This lid closes a water tank that the owner carries to the sink by a handle on the lid, so the lid bears the whole tank, about 35 N when full. Measured from the tank's centre and its rim: the tank is 105 × 213 mm with 3 mm walls, and its corners have radii of 8 on one long side and 35 on the other. Each short end has a groove 3.2 mm deep, 22 wide at its mouth and 20 at its floor, 13 mm off centre toward the small corners. In it a ledge, 17 wide, stands out 1.2 mm and ends 11 mm below the rim. The handle, which is ultrasonically welded to the lid, has a bar 28 mm wide across the middle and two 3 mm pegs, 30 mm either side of centre. Fingers must get under the bar. Air must enter as water leaves. 120,000 a year.

The load goes from the handle through the lid into the two ledges, so each end gets a hook, 16 mm wide and 1.7 mm thick at its root. Snapping over the ledge bends it about 0.95 mm over 11 mm, a strain of 1.5 × 1.7 × 0.95/11.15² = 2 %. That calls for polycarbonate, which is injection moulded.

The plate is 2 mm thick. Two hollows, 68 × 72 mm and 20 mm deep, run 8 mm under the handle's bar from both sides. Fingers and thumb hook under its edges, but can't close round it: 12 mm of lid, which holds the pegs, stays between the hollows. They also stiffen the plate, but take some of the tank's volume.

A lip, 0.2 mm clear of the tank's wall, reaches 3 mm down and centres the lid. Cross ribs tie it to a second rib inside, which keeps it stiff without a thick section. Windows above the hooks let the mould form them without slides. There is a 2 mm vent, and two 3.2 mm holes take the handle's pegs.

The model, in build123d:

```python
"""Tank lid. Two hollows for the fingers lie under the handle; a hook at each end carries the full tank.

x = y = 0 is the tank's centre and z = 505 its rim; the small corners are on the -x side.
"""

from build123d import *

DRAFT = 0.6
RIB = 1.6
COVE = 1
RIB_COVE = 0.5
CLEAR_D = 3.3
FAR = 700
TANK_WALL = 3
TANK_WELL_R = 36
TANK_W = 105
TANK_L = 213
TANK_TOP = 505
TANK_LATCH_X, TANK_LATCH_W, TANK_LATCH_Z, TANK_GROOVE, TANK_LID_T, HANDLE_PEGS = -13, 16, 494, 3.2, 2, [(-30, 0), (30, 0)]
TANK_RIM, TANK_RIM_PITCH = 10.5, 24
ALONG_X = Plane.YZ  # sketch in (y, z), heights in x
ALONG_Y = Plane(origin=(0, 0, 0), x_dir=(1, 0, 0), z_dir=(0, -1, 0))  # sketch in (x, z)
SIDES = (1, -1)


def poly(*corners):
    """A polygon; a third number rounds that corner."""
    with BuildSketch() as sketch:
        area = sum(a[0] * b[1] - b[0] * a[1] for a, b in zip(corners, corners[1:] + corners[:1]))
        Polygon(*[c[:2] for c in (corners if area > 0 else corners[::-1])], align=None)
        for c in corners:
            if len(c) > 2 and c[2] > 0:
                fillet(sketch.vertices().sort_by_distance((c[0], c[1], 0))[0], c[2])
    return sketch.face()


def rect(x0, x1, y0, y1, r=0):
    with BuildSketch() as sketch:
        with Locations(((x0 + x1) / 2, (y0 + y1) / 2)):
            RectangleRounded(abs(x1 - x0), abs(y1 - y0), r) if r else Rectangle(abs(x1 - x0), abs(y1 - y0))
    return sketch.face()


def tile(at, w, h, r=0):
    return rect(at[0] - w / 2, at[0] + w / 2, at[1] - h / 2, at[1] + h / 2, r)


def disc(at, d):
    return Face(Wire.make_circle(d / 2, Plane((at[0], at[1], 0))))


def prism(face, start, end, draft=DRAFT, axis="z"):
    """The face drawn from start to end along the axis; it narrows on the way by the draft."""
    plane, way = {"z": (Plane.XY, 1), "x": (ALONG_X, 1), "y": (ALONG_Y, -1)}[axis]
    root = plane.offset(way * start)
    reach = root.z_dir * way * (end - start)
    body = Solid.extrude(root.location * face, reach)
    if draft:
        sides = [f for f in body.faces() if abs(f.normal_at().dot(root.z_dir)) < 0.01]
        body = body.draft(sides, Plane(root.origin, z_dir=reach), draft)
    return body


def rod(at, d, start, end, draft=0, axis="z"):
    return prism(disc(at, d), start, end, draft, axis)


def level(shape, height, axis="z"):
    """The edges that lie flat at this height along the axis."""
    k = "xyz".index(axis)
    return [e for e in shape.edges() if all(abs(tuple(e.position_at(t))[k] - height) < 0.001 for t in (0, 0.4, 1))]


def tub(face, start, end, r, draft=DRAFT, axis="z"):
    """A prism with its far edge rounded."""
    body = prism(face, start, end, draft, axis)
    return body.fillet(r, level(body, end, axis))


def roots(part, height, axis="z"):
    """The edges round all that stands on the flat faces at this height."""
    faces = part.faces().filter_by(GeomType.PLANE).filter_by(lambda f: len(level(f, height, axis)) == len(f.edges()))
    return [e for face in faces for wire in face.inner_wires() for e in wire.edges()]


def blade(profile, x, width, root, tip):
    """A rib with this profile in (y, z), drafted on its flanks from root to tip."""
    return common(prism(profile, x - width, x + width, 0, "x"), prism(tile((x, 0), width, 2 * FAR), root, tip))


def brick(x0, x1, y0, y1, z0, z1, r=0):
    return prism(rect(x0, x1, y0, y1, r), z0, z1, 0)


def solids(items):
    return [s for item in items for s in (solids(item) if isinstance(item, (list, tuple)) else item.solids())]


def pad(*bodies):
    add(solids(bodies))


def cut(*bodies):
    add(solids(bodies), mode=Mode.SUBTRACT)


def common(a, b):
    return max(solids([a.intersect(b)]), key=lambda s: s.volume)


def holes(places, start, end, d=CLEAR_D, axis="z"):
    cut([rod(p, d, start, end, 0, axis) for p in places])


def tank_plan(inset, groove=TANK_GROOVE):
    """Each end has a groove for the lid's hook."""
    x, y, big, little, half = TANK_W / 2 - inset, TANK_L / 2 - inset, TANK_WELL_R - 1 - inset, 8 - inset, TANK_LATCH_W / 2 + 3 + inset
    notch = [(TANK_LATCH_X - half, y), (TANK_LATCH_X - half + 1, y - groove), (TANK_LATCH_X + half - 1, y - groove), (TANK_LATCH_X + half, y)] if groove else []
    end = [(-x, y, little), *notch, (x, y, big)]
    return poly(*end, *[(c[0], -c[1], *c[2:]) for c in end[::-1]])


top, face, catch = TANK_TOP + TANK_LID_T, TANK_L / 2 - TANK_GROOVE + 1.35, TANK_LATCH_Z - 0.15
grips = [(-36, 36, s * 4, s * 80) for s in SIDES]
with BuildPart() as part:
    pad(prism(tank_plan(0, 0), TANK_TOP, top, 0))
    pad(prism(tank_plan(TANK_WALL + 0.2), TANK_TOP, TANK_TOP - 3, 0))
    cut(tub(tank_plan(TANK_RIM + RIB, 0), TANK_TOP - 3, TANK_TOP, COVE, 0))
    ties = [tile((0, TANK_RIM_PITCH * k), TANK_W, RIB) for k in range(-3, 4)] + [tile((x, 0), RIB, TANK_L) for x in (-33, 7, 24)]
    pockets = tank_plan(TANK_WALL + 1.8).cut(tank_plan(TANK_RIM, 0), *ties)  # cross ribs tie the lip to a rib inside it
    cut([tub(f, TANK_TOP - 3, TANK_TOP, RIB_COVE, 0) for f in pockets.faces()])
    pad([tub(rect(*g, 16), top, top - 22, COVE + TANK_LID_T, 3) for g in grips])
    fillet(roots(part, TANK_TOP), COVE)
    cut([tub(rect(g[0] + 2, g[1] - 2, min(g[2:]) + 2, max(g[2:]) - 2, 14), top, top - 20, COVE, 3) for g in grips])
    for s in SIDES:
        hook = [(0.15, TANK_TOP), (1.85, TANK_TOP), (1.6, catch - 7), (0.3, catch - 7), (0.2, catch - 4.5), (-1.1, catch - 0.8), (-1.1, catch), (0, catch)]
        pad(blade(poly(*[(s * (face + y), z) for y, z in hook]), TANK_LATCH_X, TANK_LATCH_W, TANK_TOP, catch - 7))
        cut(brick(TANK_LATCH_X - TANK_LATCH_W / 2, TANK_LATCH_X + TANK_LATCH_W / 2, s * (face + 0.15), s * (face - 1.6), TANK_TOP, top))
    holes([(0, 92)], TANK_TOP, top, 2)  # vent
    holes(HANDLE_PEGS, TANK_TOP, top, 3.2)

result = part.part
```
